This fixed part guides a microscope stage 30 mm fore and aft, and a 35 mm condenser rises through it. From the optical axis and the supporting bracket's top face: M3 threads lie 28 and 50 mm behind and 13 mm to each side, on a seat ending 20 mm in front; the stage's underside, 0.3 mm up, has a 60 degree undercut groove 84 mm wide at the neck and 4 mm deep, centred 6 mm to the far side, 2.2 mm of it for a gib; above the groove, from 33.6 mm near to 45.6 mm far, the stage is hollow up to 7.3 mm, open at its front and reaching at least 13 mm behind; the drive rack hangs 3.2 mm down, its screws 45.3 mm near and 11, 24 and 45 mm behind; a stage stop screw stands 8 mm in front, 44.5 mm near; the stage's millimetre scale lies 64.5 mm near, 16.3 mm up. Pupils put 30 N on the stage's front edge, up to 85 mm in front; 20,000 are needed a year.

Plate, rack shelf and scale post come out of the die as one A380 casting, which 20,000 a year pays for. The seat is faced and the dovetail milled from it, so the stage travels parallel to the bracket.

The dovetail widens upward from 81.8 mm at the neck, so the stage cannot lift off. Behind a front rib, its middle lies 0.5 mm below the edge lands, and the stage rides on those alone. The four M3 screws are countersunk, because the stage passes just above them.

Tipping about the bracket's front edge, the front screws alone would take 30 x 65 / 48 = 41 N.

The bore starts at 36.5 mm, 1.5 mm more than the condenser. The shelf reaches out under the stage, 3.2 mm thick, and is tapped for the rack and the stop screw. Eleven lines 0.9 mm apart on the post read the stage's scale to 0.1 mm. With the stage forward and the slide at the near end of its cross travel, the slide passes over the post. The post's as-cast top therefore stands 16 mm above the bracket, 0.3 mm below the stage's: level with the stage, a post cast slightly high would catch the glass.

The part in build123d (millimetres):

```python
"""Fixed plate. The optical axis is the z axis, +x points behind and +y to the far side; z = 0 lies 137.7 below the bracket's top face."""

from math import acos, radians, sin, tan
from build123d import *

ADD = Mode.ADD
CUT = Mode.SUBTRACT
UP = (0, 0, 1)
DOWN = (0, 0, -1)
PITCH = {1.6: 0.35, 2: 0.4, 2.5: 0.45, 3: 0.5, 4: 0.7}
SINK = {2: 4.5, 3: 6.7}  # countersinks for ISO 10642
STOCK = 0.3
DOVETAIL = 60  # flank angle of all guides, which slide on grease
GIB_ROOM = 2.2
MODULE = 0.4
STAGE_TOP, STAGE_UNDER, STAGE_Y, STAGE_REAR, BRACKET_TOP = 154, 138, 64.5, 66, 137.7
WAY_Y, WAY_TOP = (-36, 48), 142  # dovetail of the fore-and-aft travel, at its neck
Y_STOP = (-8, -44.5)
STALK = (40, -56.5)
Y_TEETH = 36
Y_RACK_X = (6, 50)
Y_RACK_Z = (131.5, 134.5)
BRACKET_SCREWS = [(x, y) for x in (28, 50) for y in (-13, 13)]
SLEEVE_BORE = 35


def outline(corners):
    """A face from corners (x, y) or (x, y, radius)."""
    if sum(a[0] * b[1] - b[0] * a[1] for a, b in zip(corners, corners[1:] + corners[:1])) < 0:
        corners = corners[::-1]
    marks = []
    for before, here, after in zip(corners[-1:] + corners[:-1], corners, corners[1:] + corners[:1]):
        at = Vector(here[:2])
        a, b = (Vector(before[:2]) - at).normalized(), (Vector(after[:2]) - at).normalized()
        r, half = here[2] if len(here) > 2 else 0, acos(a.dot(b)) / 2
        marks.append((at + a * r / tan(half), at + (a + b).normalized() * (r / sin(half) - r), at + b * r / tan(half)) if r else (at, None, at))
    edges = []
    for (start, middle, end), following in zip(marks, marks[1:] + marks[:1]):
        edges += [Edge.make_three_point_arc(start, middle, end)] if middle is not None else []
        edges.append(Edge.make_line(end, following[0]))
    return Face(Wire(edges))


def rectangle(x0, x1, y0, y1, r=0):
    return outline([(x0, y0, r), (x1, y0, r), (x1, y1, r), (x0, y1, r)])


def pad(face, start, end, draft=0, on=Plane.XY, mode=ADD):
    """Extrudes a face from one height to another; with draft it narrows toward the end."""
    way = (0, 0, abs(end - start))
    solids = [Solid.extrude_taper(f, way, draft) if draft else Solid.extrude(f, way) for f in face.faces()]
    add([(s if end > start else s.mirror(Plane.XY)).moved(on.location * Pos(0, 0, start)) for s in solids], mode=mode)


def revolved(profile):
    """Corners (diameter, height) or (diameter, height, radius), turned about z."""
    return Solid.revolve(outline([(d / 2, *rest) for d, *rest in profile]).moved(Plane.XZ.location), 360, Axis.Z)


def spin(profile, at=Location(), mode=ADD):
    add(revolved(profile).moved(at), mode=mode)


def post(d, start, end, at=(0, 0), draft=0, on=Plane.XY, mode=ADD):
    """A round boss or core of diameter d at its start; with draft it widens toward the end."""
    spin([(0, start), (d, start), (d + 2 * abs(end - start) * tan(radians(draft)), end), (0, end)], on.location * Pos(*at), mode)


def block(x0, x1, y0, y1, z0, z1):
    return Solid.make_box(x1 - x0, y1 - y0, z1 - z0).moved(Pos(x0, y0, z0))


def hole(at, along, d, depth, sink=None, ream=None):
    return {"at": tuple(at), "along": tuple(along), "d": d, "depth": depth, **({"countersink": sink} if sink else {}), **({"ream": ream} if ream else {})}


def tapped(at, along, size, depth, pitch=None):
    step = pitch or PITCH[size]
    core = round(size - step, 2) if size < 13 else int(2 * (size - step) + 0.5) / 2
    return {**hole(at, along, core, depth + 2 * step), "tap": size, "tap_depth": depth, "pitch": step}


def seat(h, lift=0):
    """Where a screw stands in a hole, with its head so far above the mouth."""
    return Plane(origin=h["at"], z_dir=-Vector(h["along"])).location * Pos(0, 0, lift)


def drill(holes):
    tools = []
    for h in holes:
        d, depth = h.get("ream", h["d"]), h["depth"]
        mouth = h.get("countersink", h.get("tap", d))
        upper = [(mouth, -h["tap_depth"]), (d, -h["tap_depth"])] if "tap" in h else [(mouth, 0), (d, (d - mouth) / 2)] if mouth > d else []
        tools.append(revolved([(0, 1), (mouth, 1), *upper, (d, -depth), (0, -depth - 0.3 * d)]).moved(seat(h)))
    add(tools, mode=CUT)


def flare(depth):
    return depth / tan(radians(DOVETAIL))


def way(gib, bottom, top):
    """Section of the fore-and-aft dovetail, less the room for a gib on its far side."""
    return outline([(WAY_Y[0] - flare(z - STAGE_UNDER), z) for z in (bottom, top)] + [(WAY_Y[1] - gib + flare(z - STAGE_UNDER), z) for z in (top, bottom)])


FIXED_FRONT, VERNIER_X, VERNIER_Y, WAY_LAND = -47, (-27, -11), -72, 2.2
VERNIER_TOP = STAGE_TOP - 0.3  # as cast, and the slide passes over it
FIXED_Y = (WAY_Y[0], WAY_Y[1] - GIB_ROOM)
WAY_MIDDLE = (FIXED_Y[0] + WAY_LAND, FIXED_Y[1])
Y_RACK_LINE = STALK[1] + MODULE * Y_TEETH / 2
Y_RACK_SCREWS = [(x, Y_RACK_LINE + 4, size) for x, size in ((Y_RACK_X[0] + 5, 2.5), (Y_RACK_X[1] - 5, 2.5), (24, 3))]
FIXED_SINKS = [hole((x, y, WAY_TOP - 0.5), DOWN, 3.4, 5, SINK[3]) for x, y in BRACKET_SCREWS]
FIXED_HOLES = FIXED_SINKS + [tapped((x, y, Y_RACK_Z[1]), UP, size, 4.2) for x, y, size in [*Y_RACK_SCREWS, (*Y_STOP, 3)]]


def ticks(count, step, x, y0, y1, z):
    return [block(x + k * step - 0.15, x + k * step + 0.15, y0, y1 + (0 if k % 5 else (y1 - y0) / 2), z - 0.2, z + 1) for k in range(count)]


cast = False

wide = flare(WAY_TOP - STAGE_UNDER) + STOCK + 0.2
with BuildPart() as plate:
    pad(rectangle(FIXED_FRONT, STAGE_REAR, FIXED_Y[0] - wide, FIXED_Y[1] + wide, 1), BRACKET_TOP, WAY_TOP + STOCK, 2)
    add(block(-60, 80, *WAY_MIDDLE, WAY_TOP - 0.5, 150), mode=CUT)
    pad(rectangle(FIXED_FRONT + 0.5, FIXED_FRONT + 4, FIXED_Y[0] + 5, FIXED_Y[1] - 5, 1), WAY_TOP - 0.5, 144.5, 2)
    pad(rectangle(VERNIER_X[0], Y_RACK_X[1] + 2, Y_RACK_LINE + 1, -28, 2), BRACKET_TOP, Y_RACK_Z[1], 2)
    pad(rectangle(*VERNIER_X, VERNIER_Y, -46, 4), BRACKET_TOP, 131.5, 2)
    pad(outline([(VERNIER_X[0], VERNIER_Y, 4), (VERNIER_X[1], VERNIER_Y, 4), (VERNIER_X[1], -STAGE_Y - 0.3, 1), (VERNIER_X[0], -STAGE_Y - 0.3, 1)]), BRACKET_TOP, VERNIER_TOP, 1)
    if cast:
        pad(rectangle(-22, STAGE_REAR, -22, 22, 1), BRACKET_TOP, BRACKET_TOP - STOCK, 10)  # stock on the face that sits on the bracket
    post(SLEEVE_BORE + 1.5, BRACKET_TOP - STOCK, WAY_TOP, draft=4, mode=CUT)
    add([t.mirror(Plane.XZ) for t in ticks(11, 0.9, VERNIER_X[0] + 3.5, STAGE_Y + 0.3, STAGE_Y + 2.8, VERNIER_TOP)], mode=CUT)
    if not cast:
        pad(rectangle(WAY_Y[0] - 10, WAY_Y[1] + 10, BRACKET_TOP, WAY_TOP) - way(GIB_ROOM, BRACKET_TOP - 1, WAY_TOP + 1), -50, 70, on=Plane.YZ, mode=CUT)
        add([block(-50, 70, y - 4, y + 4, WAY_TOP, 143) for y in FIXED_Y], mode=CUT)
        drill(FIXED_HOLES)

result = plate.part
```
